A motor's power lead enters through a plastic block on the side of the housing, and the joint must be tight to IP65. Datum: the middle of the block's front edge, y rearward.

- Block: 34 mm wide, 33 mm long, held 1.15 mm off the housing by solid feet.
- Its two screws, at (±12.4, 13), are open to the weather. Feet 4.6 mm wide run from them out to the sides.
- The rear edge lies 20 mm behind the screws and must not be lifted. There the housing falls away by 0.09 mm.
- Inside the seal: two stop ribs out to x ±13.5 at y 5.6 to 6.7; a 6 mm earth terminal at (10.5, 22); a cable outlet 17 mm wide from y 25.5 to 29.5.
- The housing reaches 110 °C.
- Quantity: 60,000 a year.

The screws are outside the sealed space, so the seal has to pass between them and the wiring. It follows the block's 34 x 33 mm edge and turns inward round each foot, in a notch 5 mm wide that leaves the foot 0.2 mm a side. The web is 3.1 mm wide throughout, which keeps the opening clear of ribs, earth terminal and cable outlet.

With only two screws, and those well forward, a stiff seal would lift the rear edge. Closed-cell silicone sponge is soft enough and stands 110 °C. A 2 mm sheet closes to 1.15 mm, a squeeze of 42%. At the rear, where the housing falls away, about 38% remains before any bending of the block.

The outline is flat with no detail in its thickness, so a steel-rule die cuts it from sheet.

The model, in CadQuery:

```python
"""Block gasket."""

import cadquery as cq

GASKET_WEB = 3.1
SPONGE_T = 2  # free: the block's rear rim overhangs the screws, and solid rubber would lift it
BLOCK_W = 34
BLOCK_AT = 23.5
BLOCK_L = 33
BLOCK_SCREW_X = 12.4
BLOCK_SCREW_AT = 36.5
BLOCK_FOOT_W = 4.6


def block_screw_slots(width):
    """Round each of the block's screws, and from there out to the side."""
    return (
        cq.Workplane("XY")
        .pushPoints([(side * (BLOCK_SCREW_X + 3), BLOCK_SCREW_AT - BLOCK_AT) for side in (-1, 1)])
        .slot2D(6 + width, width)
        .extrude(SPONGE_T)
    )


def block_gasket():
    """It passes inside the block's feet, so that the screws stay outside the seal."""
    notch = BLOCK_FOOT_W + 0.4
    opening = (
        cq.Workplane("XY", origin=(0, BLOCK_L / 2, 0))
        .rect(BLOCK_W - 2 * GASKET_WEB, BLOCK_L - 2 * GASKET_WEB)
        .extrude(SPONGE_T)
        .edges("|Z")
        .fillet(1)
        .cut(block_screw_slots(notch + 2 * GASKET_WEB))
    )
    return (
        cq.Workplane("XY", origin=(0, BLOCK_L / 2, 0))
        .rect(BLOCK_W, BLOCK_L)
        .extrude(SPONGE_T)
        .edges("|Z")
        .fillet(0.6)
        .cut(opening)
        .cut(block_screw_slots(notch))
    )


result = block_gasket()
```
